Two of these tie a wheel fork's side plates together just under its deck, one each side of the steering axis. Take the steering axis as origin, x across the fork, and heights from the top of the cable guard below.

The plates' inner faces are at x = ±104 and reach y = 175. Each plate is held by M8 screws at y = 122 and 150 and located by an 8 mm dowel at y = 88, set 12 mm into the bar, all at a height of 11 mm. The guard hangs from M5 screws at x = ±60, y = 112. The deck's underside is at 32 mm and must bear on the plates only. Leads rise through a Ø196 bore round the axis and leave along x, up to y = 53.

Running straight, the wheel load bends each bar with up to 0.63 kN·m; side force in turns goes into the deck. We build 200 forks a year, so 400 bars.

The bar fills the room that the leads leave. It spans the full 208 mm between the plates, runs from y = 53 to 172, and is cut back on a 98 mm radius round the cable bore. That leaves 74 mm at the middle, its weakest section.

A height of 31.5 mm stays 0.5 mm below the deck, so the deck can't rest on it. At the middle the bending stress is 630,000 / (74 × 31.5² / 6) = 51 MPa, which asks for nothing better than C45. The curve is flame cut from plate, then everything is milled.

The ends do the locating. Each has two M8 threads 23 mm deep and a hole 0.02 mm under the dowel's size, so the dowels stay in the bar when a plate comes off. Made in a jig, these holes bring the two plates' axle bores in line. The guard's two M5 threads enter from below.

The part in OpenSCAD (millimetres):

```openscad
// Cross bar. Two of them tie the side plates together.

$fn = 96;

PITCH = [[5, 0.8], [6, 1], [8, 1.25], [10, 1.5], [12, 1.75]];  // ISO 261 coarse threads
TAP_DRILL = [[5, 4.2], [6, 5], [8, 6.8], [10, 8.5], [12, 10.2]];
LEAD_IN = 0.5;
DOWEL_PRESS = 0.02;
CABLE_BORE = 196;
DOWEL_D = 8;
DOWEL_L = 24;
DOWEL_DEPTH = DOWEL_L / 2 + 1;
PLATE_IN = 104;
BAR_REACH = 172;
BAR_Z = 473;
BAR_H = 31.5;  // the deck bears on the plates only
BAR_SCREW_Y = [122, 150];
BAR_SCREW_Z = 484;
BAR_THREAD = 23;
BAR_DOWEL_Y = 88;  // these dowels bring the two plates' bores in line
GUARD_SCREW_AT = [60, 112];
GUARD_THREAD = 13;
CHANNEL_W = 106;
eps = 0.01;

function core_depth(size, thread) = thread + 3 * lookup(size, PITCH);

// A hole down from z = 0, with a chamfered mouth.
module drill(d, depth, mouth = 0) {
    translate([0, 0, -depth])
        cylinder(d = d, h = depth + eps);
    if (mouth > 0)
        translate([0, 0, -mouth])
            cylinder(r1 = d / 2, r2 = d / 2 + mouth + eps, h = mouth + eps);
}

// A blind tapped hole, drilled three pitches deeper.
module tap(size, thread) {
    drill(size, thread);
    drill(lookup(size, TAP_DRILL), core_depth(size, thread));
}

// A cross bar from above, about the steering axis; it is cut back round the cable bore.
module bar_outline() {
    difference() {
        translate([-PLATE_IN, CHANNEL_W / 2])
            square([2 * PLATE_IN, BAR_REACH - CHANNEL_W / 2]);
        circle(d = CABLE_BORE, $fn = 360);
    }
}

// Places on both ends of a cross bar.
module bar_ends(points) {
    for (side = [1, -1], y = points)
        translate([side * PLATE_IN, y, BAR_SCREW_Z - BAR_Z])
            rotate([0, 90 * side, 0])
                children();
}

difference() {
    linear_extrude(BAR_H) bar_outline();

    bar_ends(BAR_SCREW_Y) tap(8, BAR_THREAD);
    bar_ends([BAR_DOWEL_Y]) drill(DOWEL_D - DOWEL_PRESS, DOWEL_DEPTH, LEAD_IN);

    for (x = [1, -1])
        translate([x * GUARD_SCREW_AT[0], GUARD_SCREW_AT[1], 0])
            rotate([180, 0, 0])
                tap(5, GUARD_THREAD);
}
```
